This part aims and meters the gas from a hand-held CO2 inflator mounted on a small robot, to put out a candle up to 300 mm away. It screws into the inflator's outlet, which is tapped M10 x 1, 14 mm deep, in a flat boss 18 mm across. The cartridge holds 16 g at 57 bar at 20 °C, and that pressure stands on the part's inner end while the valve is open. A shot must last at least 3 s. Recoil has to stay below 1.6 N, or the robot's front wheel lifts. Gas must not leak past the thread. The need is one a year.

Recoil settles the jet. A 0.5 mm hole has 0.196 mm² of area, so 5.7 N/mm² x 0.196 x 1.25 = 1.4 N. Flow is about 3.2 g/s, which makes the shot last 5 s. An 0.8 mm hole would push with 3.6 N.

I put the jet at the inner end, so the 5.5 mm bore beyond it never holds full pressure. The web there is 1.2 mm thick at its centre: 1.24 x 5.7 x 2.75²/1.2² = 37 MPa, which brass carries easily. The drill's 118° point leaves a cone that opens the jet into the bore.

Free-cutting brass C360 suits a 0.5 mm drill, and everything but two flats turns on one axis. The shank is 12 mm long. A relief 2 mm long and 8.4 mm across lets the 15 mm shoulder come down on its washer. The thread holds 5.7 x 78.5 = 450 N, but it is parallel, and PTFE tape alone can't be trusted to seal it at 57 bar. So a flat nylon washer, 10 x 14 x 1 mm, goes under the shoulder, and the shank ends 3 mm short of the hole's bottom. A plain round head would give a spanner no hold to squeeze that washer, so two flats are milled on it, 13 mm across, which stop 1.5 mm short of the shoulder. The spanner goes on in front of the inflator's trigger, where the flats keep their full width for 2.5 mm. Tighten to 2.5 N m, which presses with about 2500/(0.2 x 10) = 1250 N. The gas takes off 450 N; the 800 N left on the washer's 75 mm² make 10.7 N/mm², against the gas's 5.7. The tip tapers to 11 mm.

The part in CadQuery (millimetres):

```python
"""Nozzle."""

import math
import cadquery as cq

NOZZLE_D, NOZZLE_L, NOZZLE_TIP, NOZZLE_CONE, NOZZLE_BORE = 15, 8, 11, 2.5, 5.5
JET_D, JET_L, DRILL_POINT = 0.5, 1.2, 118
NOZZLE_THREAD = 10
NOZZLE_SHANK = 12
NOZZLE_RELIEF = 8.4
NOZZLE_RELIEF_L = 2  # a nylon washer 1 mm thick goes round it, under the shoulder
NOZZLE_FLATS, FLATS_Z = 13, 1.5  # for a spanner; the shoulder below them stays round


def drill_point(d):
    return d / 2 / math.tan(math.radians(DRILL_POINT / 2))


r, bore, thread, relief = NOZZLE_D / 2, NOZZLE_BORE / 2, NOZZLE_THREAD / 2, NOZZLE_RELIEF / 2
web = JET_L - NOZZLE_SHANK

flats = (
    cq.Workplane("XY", origin=(0, 0, FLATS_Z))
    .rarray(1, NOZZLE_FLATS + NOZZLE_D, 1, 2)
    .box(NOZZLE_D, NOZZLE_D, NOZZLE_L, centered=(True, True, False))
)

nozzle = (
    cq.Workplane("XZ")
    .polyline([
        (bore, NOZZLE_L), (NOZZLE_TIP / 2, NOZZLE_L), (r, NOZZLE_L - NOZZLE_CONE), (r, 0),
        (relief, 0), (relief, -NOZZLE_RELIEF_L), (thread, -NOZZLE_RELIEF_L),
        (thread, thread - relief - NOZZLE_SHANK), (relief, -NOZZLE_SHANK), (0, -NOZZLE_SHANK),
        (0, web), (bore, web + drill_point(NOZZLE_BORE)),
    ])
    .close()
    .revolve(360, (0, 0), (0, 1))
    .faces("<Z").workplane()
    .hole(JET_D)
    .cut(flats)
)

result = nozzle
```
